This plate joins a router head's horizontal and vertical guides, and moves with every cut; 40 a year. Heights are from the lower horizontal rail, widths from the head's middle line. Behind it sit four guide blocks, 44 mm high, at ±68 mm and heights 0 and 204, each with four M5 threads on 32 x 36 mm. In front, two 520 mm rails stand at ±85 mm from height -25, on a plane 40 mm ahead of the blocks, with M5 screws at 60 mm pitch. Between them a ball screw turns 45 mm ahead of the blocks, in housings 80 mm wide that bear 25 mm behind its axis, screwed on at heights -16, 308 and 322. Its motor's plate, 106 mm wide, rests at height 417. A 16 mm drive shelf meets the back, underside at 271.4. A 12 mm home switch passes through the plate 32 mm right of the middle line, at height 394. Side plates, a cable chain's bracket and a hood are held by M5 screws in the side edges, 20 mm ahead of the blocks: at heights -17, 15, 205, 250 and 478 on both sides, and at 315 on the left only. The cutter brings 500 N, up to 260 mm below the lower rail. Low mass matters.

Rails, blocks and screw must stay true to each other, so one milled plate carries them all. In 6061-T6 it weighs about 8.4 kg; steel would add 16 kg to the moving head.

The plate is 216 x 540 mm and 40 mm thick under the vertical rails. A channel 124 mm wide, down to a 20 mm floor, lets the ball screw lie between the rails instead of ahead of them, which keeps the cutter closer to the beam. Above height 417 the channel opens into a notch for the motor.

Shoulders replace most of the alignment by hand. A 2.5 mm step locates the right rail. A 3 mm rib on the back rests on the upper blocks and carries the shelf on its top edge. Dowels place the upper housing and the motor plate.

Eight of the sixteen block screws lie under the vertical rails. They are sunk to a 14.5 mm grip and go in first. Anodising finishes the plate.

The model, in CadQuery:

```python
"""Carriage, lying on its back: x across the head, y the height, with the lower horizontal rail at y = 975, z forward from the face on the blocks."""

from itertools import product as pairs
import cadquery as cq

BEAM_TUBE = (152.4, 254, 6.35, 9.5)
CLEAR = {3: 3.4, 4: 4.5, 5: 5.5, 6: 6.6, 8: 9, 10: 11}
COUNTERBORE = {4: 8, 5: 9.5, 6: 11, 8: 14, 10: 17.5}
DOWEL_SEAT = {6: 9.5, 8: 14.5}
RAIL_WIDTH = 20
RAIL_PITCH = 60
BLOCK_WIDTH = 44
BLOCK_HOLES = (16, 18)
RACK_FACE = 22
MOUNT_THICK = 16
RACK_GAP = 8
BEAM_LOW = 950
BEAM_TOP = BEAM_LOW + BEAM_TUBE[1]
X_RACK_SEAT = (31.75, 12.4)
X_RAIL_Z = (975, 1179)
X_RACK_LOW = BEAM_TOP + X_RACK_SEAT[1]
FIXED_BRACKET_Z = (1180, 1225)
HEAD_HALF = 108
CARRIAGE_Z = (945, 1485)
CARRIAGE_FLOOR = 20
CARRIAGE_THICK = 40
CHANNEL_HALF, X_BLOCKS, Z_RAIL_X, Z_RAIL_Z, Z_RAIL_LENGTH = 62, (-68, 68), 85, 1210, 520
RAIL_SHOULDER, BLOCK_SHOULDER = 2.5, 3  # milled datums: a step for the right Z rail, and a rib for the upper X blocks and the shelf
CHEEK_SCREW_Z = (958, 990)
HOOD_SCREW_Z = (1290, 1453)
SHELF_LOW = X_RACK_LOW + RACK_FACE + RACK_GAP
SHELF_SCREWS = (-50, -20, 20, 50)
SHELF_MID = SHELF_LOW + MOUNT_THICK / 2
SCREW_RISE = 25
HOUSING_SCREW_X = 30
TAIL_Z = (950, 968)
FIXED_Z = (1275, 1305)
MOTOR_PLATE_Z = 1392
MOTOR_PLATE_SCREW = 46
FIXED_DOWEL_X, MOTOR_DOWELS = 18, [(-20, 37), (20, 37)]  # screw and motor lie in line; the tail housing floats, and is tightened with the nut run down
Z_HOME = (32, 1369)
SIDES = (-1, 1)


def span(half, middle=0.0):
    return middle - half, middle + half


def corners(x, y):
    return list(pairs((-x, x), (-y, y)))


def block(x, y, z):
    """A box between limits."""
    return cq.Workplane("XY", origin=(x[0], y[0], z[0])).box(x[1] - x[0], y[1] - y[0], z[1] - z[0], centered=False)


def pilot_drill(d, depth):
    """The tool for blind holes that end in the drill's point."""
    return (
        cq.Workplane("XZ")
        .polyline([(0, 0), (d / 2, 0), (d / 2, -depth), (0, -depth - 0.3 * d)])
        .close()
        .revolve(360, (0, 0), (0, 1))
        .val()
    )


def block_screws(centres):
    """Where the screws of guide blocks lie, for blocks that run along y."""
    return [(x + u, y + v) for x, y in centres for u, v in corners(*BLOCK_HOLES)]


X_BLOCK_SCREWS = [(x, z) for z, x in block_screws(pairs(X_RAIL_Z, X_BLOCKS))]
FIXED_SCREWS = list(pairs(span(HOUSING_SCREW_X), (FIXED_Z[0] + 8, FIXED_Z[1] - 8)))
TAIL_SCREWS = [(x, sum(TAIL_Z) / 2) for x in span(HOUSING_SCREW_X)]
FIXED_DOWELS = [(x, FIXED_Z[0] + 8) for x in span(FIXED_DOWEL_X)]
Z_RAIL_DATUM, X_BLOCK_LEDGE = Z_RAIL_X + RAIL_WIDTH / 2, (X_RAIL_Z[1] + BLOCK_WIDTH / 2, SHELF_LOW)


def notched_plate(half, low, high, notch_half, notch_low, thick):
    return (
        cq.Workplane("XY")
        .polyline([(-half, low), (half, low), (half, high), (notch_half, high), (notch_half, notch_low), (-notch_half, notch_low), (-notch_half, high), (-half, high)])
        .close()
        .extrude(thick)
        .edges("|Z")
        .edges(">>Y[1]")
        .fillet(8.5)
    )


part = (
    notched_plate(HEAD_HALF, *CARRIAGE_Z, CHANNEL_HALF, MOTOR_PLATE_Z, CARRIAGE_THICK)
    .cut(block(span(CHANNEL_HALF), CARRIAGE_Z, (CARRIAGE_FLOOR, CARRIAGE_THICK)))
    .union(block((Z_RAIL_DATUM, HEAD_HALF), CARRIAGE_Z, (CARRIAGE_THICK, CARRIAGE_THICK + RAIL_SHOULDER)))
    .union(block(span(HEAD_HALF), X_BLOCK_LEDGE, (-BLOCK_SHOULDER, 0)))
)

floor = cq.Workplane("XY", origin=(0, 0, CARRIAGE_FLOOR))
rail_face = cq.Workplane("XY", origin=(0, 0, CARRIAGE_THICK))
rail_middle = cq.Workplane("XY", origin=(0, Z_RAIL_Z, CARRIAGE_THICK))
motor_seat = cq.Workplane("ZX", origin=(0, MOTOR_PLATE_Z, 0))
dowel_drill = pilot_drill(6, DOWEL_SEAT[6])

part = (
    part.copyWorkplane(floor)
    .pushPoints([(x, z) for x, z in X_BLOCK_SCREWS if abs(x) < CHANNEL_HALF])
    .cboreHole(CLEAR[5], COUNTERBORE[5], CARRIAGE_FLOOR - 14.5, CARRIAGE_FLOOR)
    .copyWorkplane(rail_face)
    .pushPoints([(x, z) for x, z in X_BLOCK_SCREWS if abs(x) > CHANNEL_HALF])
    .cboreHole(CLEAR[5], COUNTERBORE[5], CARRIAGE_THICK - 14.5, CARRIAGE_THICK)
    .copyWorkplane(floor)
    .pushPoints([(x, SHELF_MID) for x in SHELF_SCREWS])
    .cboreHole(CLEAR[6], COUNTERBORE[6], CARRIAGE_FLOOR - 13, CARRIAGE_FLOOR)
    .copyWorkplane(rail_middle)
    .rarray(2 * Z_RAIL_X, RAIL_PITCH, 2, (Z_RAIL_LENGTH - 30) // RAIL_PITCH + 1)
    .hole(5, 16)
    .copyWorkplane(floor)
    .pushPoints(FIXED_SCREWS + TAIL_SCREWS)
    .hole(6, CARRIAGE_FLOOR)
    .copyWorkplane(floor)
    .pushPoints(FIXED_DOWELS)
    .cutEach(lambda loc: dowel_drill.moved(loc), True)
    .copyWorkplane(motor_seat)
    .pushPoints([(SCREW_RISE + CARRIAGE_FLOOR - y, x) for x, y in MOTOR_DOWELS])
    .cutEach(lambda loc: dowel_drill.moved(loc), True)
    .copyWorkplane(floor)
    .pushPoints([Z_HOME])
    .hole(12.5, CARRIAGE_FLOOR)
    .copyWorkplane(motor_seat)
    .pushPoints([(CARRIAGE_FLOOR / 2, x) for x in span(MOTOR_PLATE_SCREW)])
    .hole(6, 19)
)
for side in SIDES:
    flank = cq.Workplane(cq.Plane(origin=(side * HEAD_HALF, 0, CARRIAGE_FLOOR), xDir=(0, 1, 0), normal=(side, 0, 0)))
    part = (
        part.copyWorkplane(flank)
        .pushPoints([(z, 0) for z in CHEEK_SCREW_Z + FIXED_BRACKET_Z + HOOD_SCREW_Z[side > 0:]])
        .hole(5, 13)
    )

result = part
```
